- Holds a motor controller board inside the tube of a desktop robot arm. It slides in and out with the elbow housing.
- Datum: elbow axis; z along the tube, y toward the side where leads enter; mm.
- Housing: end face at z 26, two M2 threads at (±13, −2). Leads come out of it through a window at x ±10.5, y 0 to 16.5, which must stay open.
- Board: 20 × 60 × 1, components on one side, two M2 screws at (−7, 10) and (7, −10) from its middle, the second number along z. The screws are undone in service.
- Room: bore Ø31. From z 75 on, everything above y 6 belongs to another board.
- Load: the board's few grams, and the pull of its plugs.
- The board's back carries live solder joints.
- Quantity: 150 a year.

The solder side lies on the tray, so it should insulate. PA12, printed from powder, does that and needs no tool at this volume.

The tray is an L: a 2.5 mm foot on the housing's face and a 3 mm wall reaching to z 102. The foot is cut away across 21 mm above y 0, so the leads' window stays clear.

I put the board's seat at y −8. The tray is still 25.6 mm wide there for a 20 mm board, and the wall behind it keeps material round both screw holes. Above the board there are 13 mm for components and plugs before the neighbour's space begins at y 6.

A flat seat would leave no room for the solder joints, which even when trimmed stand about 1 mm out of the board's back: the board would rock on them and bend as its screws are tightened. So the seat has a recess 1.5 mm deep and 18 mm wide from z 43 to 101, with a round pad of 6 mm left at full height about each screw hole. The board rests on these pads and on a rim 1 mm wide under its edges, and 1.5 mm of nylon remains behind the joints.

The outer edge follows a radius of 15.1, 0.4 mm inside the bore, so the tray slides in without scraping and the bore steadies its free end. Threads cut in nylon would wear with service, so the board's screws go into brass inserts in 3 mm holes.

The part in FreeCAD (millimetres):

```python
"""Lower board tray."""

import FreeCAD as App
import Part
from FreeCAD import Vector

CLEARANCE = {2: 2.4, 2.5: 2.9, 3: 3.4, 4: 4.5, 5: 5.5}
JOINT_BOARD, JOINT_HOLES = (20, 60, 1), [(-7, -10), (7, 10)]
WINDOW = (21, 16.5)
SPIGOT_BORE = 31
BOSS_TOP = 26
TRAY_SCREWS, TRAY_FOOT, TRAY_WALL, INSERT = [(-13, -2), (13, -2)], 2.5, 3, (3, 2.5)  # brass inserts, M2
LOWER_TRAY, TRAY = (-8, 72), (9.3, 50)  # y of the board's seat and z of its middle; TRAY is the other board's, its z from the joint at the tube's other end
ROLL_MOTOR = (16, 54)
SOLDER_ROOM, SCREW_PAD = (18, 58, 1.5), 6  # recess under the board: across, along z, deep; and the pads left in it


def tray_board(y, z):
    """The place of a board on its tray."""
    return App.Placement(Vector(0, y, z), App.Rotation(Vector(1, 0, 0), -90))


def board_tray(y, z):
    """A foot on the housing's end face, and a wall that reaches into the tube. Only a tray with y above 0 is hollowed, for a motor; this one has a recess for the board's solder joints instead."""
    radius = SPIGOT_BORE / 2 - 0.4
    height = z + JOINT_BOARD[1] / 2 - BOSS_TOP

    foot = Part.makeBox(4 * radius, 2 * radius + TRAY[0], TRAY_FOOT, Vector(-2 * radius, -2 * radius, BOSS_TOP))
    window = Part.makeBox(WINDOW[0], 2 * radius, TRAY_FOOT, Vector(-WINDOW[0] / 2, 0, BOSS_TOP))
    corners = [e for e in window.Edges if e.BoundBox.ZLength > TRAY_FOOT / 2]
    window = window.makeFillet(4.9, corners)
    screws = [Part.makeCylinder(CLEARANCE[2] / 2, TRAY_FOOT, Vector(sx, sy, BOSS_TOP)) for sx, sy in TRAY_SCREWS]
    foot = foot.cut([window] + screws)

    wall = Part.makeBox(4 * radius, TRAY_WALL, height, Vector(-2 * radius, y - TRAY_WALL, BOSS_TOP))
    if y > 0:
        wall = wall.cut(Part.makeCylinder(ROLL_MOTOR[0] / 2 + 0.3, height, Vector(0, 0, BOSS_TOP)))

    # the seam of the round is turned to +y, where the foot is open
    bore = Part.makeCylinder(radius, height, Vector(0, 0, BOSS_TOP)).rotated(Vector(0, 0, 0), Vector(0, 0, 1), 90)
    tray = foot.fuse(wall).removeSplitter().common(bore)

    place = tray_board(y, z).toMatrix()
    if y < 0:
        across, along, deep = SOLDER_ROOM
        recess = Part.makeBox(across, along, deep, Vector(-across / 2, -along / 2, -deep))
        pads = [Part.makeCylinder(SCREW_PAD / 2, deep, Vector(hx, hy, -deep)) for hx, hy in JOINT_HOLES]
        tray = tray.cut(recess.cut(pads).transformed(place))
    inserts = [Part.makeCylinder(INSERT[0] / 2, TRAY_WALL, Vector(hx, hy, -TRAY_WALL)) for hx, hy in JOINT_HOLES]
    tray = tray.cut([hole.transformed(place) for hole in inserts])
    return tray.removeSplitter()


result = board_tray(*LOWER_TRAY)
Part.show(result)
```
